Two supply cables of the middle phase, together 623 A at 440 V, end on this conductor, and a 40 mm wide link takes the current on upward from its front. From the link's M12 bolt as datum, the cables' M12 lugs, with palms 42 mm wide, come from below at ±45 mm, and two insulators 32 mm across with M8 threads carry the conductor from behind at ±82 mm; all bolts are tightened from the front, the M12 ones into press nuts 30 mm across with 17 mm shanks 3 mm long. The outer phases' bars lie from 40 mm above the datum and their lugs from 120 mm to either side, a short circuit with a 52.5 kA peak pushes the conductor up or down with as much as 8 kN per metre, and 200 are made a year.

A short straight bar joins all five points, so it is sawn from 40 × 10 mm copper and drilled.

Each cable brings half the current to the middle. A lug's hole and nut seat leave about 250 mm² of section, so the density is 312/250 = 1.2 A/mm².

The 40 mm side stands upright. That gives the lugs a broad seat, still leaves 20 mm to the outer phases' bars above, and is the stiff way for the fault's push: 8 N/mm over the 164 mm between insulators gives 27 N m, about 11 MPa at the middle hole.

The length is 196 mm, so the ends are level with the insulators' outsides and stay 22 mm from the next phases' lugs.

The three M12 holes are 13.5 mm, with seats 17 mm across and 3.5 mm deep in the back. The nuts press into these, so one socket does all three from the front. The insulators' holes are 9 mm.

CAD program (OpenSCAD, mm):

```openscad
// Middle incoming bar, drawn lying on its back: the link's bolt stands at x = y = 0, y points up in the cabinet and z to the front.

$fn = 96;

CLEAR_M8 = 9;
PHASE_XS = [-60, 0, 60];
BAR_WIDE = 40;
BAR_THICK = 10;
BAR_HOLE = 13.5;
NUT_SEAT = [17, 3.5];  // diameter, depth
GLAND_PITCH = 90;
GLAND_XS = [for (k = [0:5]) GLAND_PITCH * (k - 2.5)];
INSULATOR = [32, 36, 60];
MIDDLE_INSULATOR_X = 82;

half = MIDDLE_INSULATOR_X + INSULATOR[0] / 2;
eps = 0.01;

module bar_holes(d, xs) {
    for (x = xs)
        translate([x, 0, -eps])
            cylinder(d = d, h = BAR_THICK + 2 * eps);
}

// Seats for press nuts, drilled into a bar's back.
module nut_seats(xs) {
    r = NUT_SEAT[0] / 2;
    deep = NUT_SEAT[1];
    for (x = xs)
        translate([x, 0, 0])
            rotate_extrude()
                polygon([[0, -eps], [r, -eps], [r, deep], [0, deep + r * tan(31)]]);
}

module incoming_bar(start, end, joint, lugs, insulators) {
    bolts = concat([joint], lugs);
    difference() {
        translate([start, -BAR_WIDE / 2, 0])
            cube([end - start, BAR_WIDE, BAR_THICK]);
        bar_holes(BAR_HOLE, bolts);
        nut_seats(bolts);
        bar_holes(CLEAR_M8, insulators);
    }
}

incoming_bar(-half, half, PHASE_XS[1], [GLAND_XS[2], GLAND_XS[3]],
             [-MIDDLE_INSULATOR_X, MIDDLE_INSULATOR_X]);
```
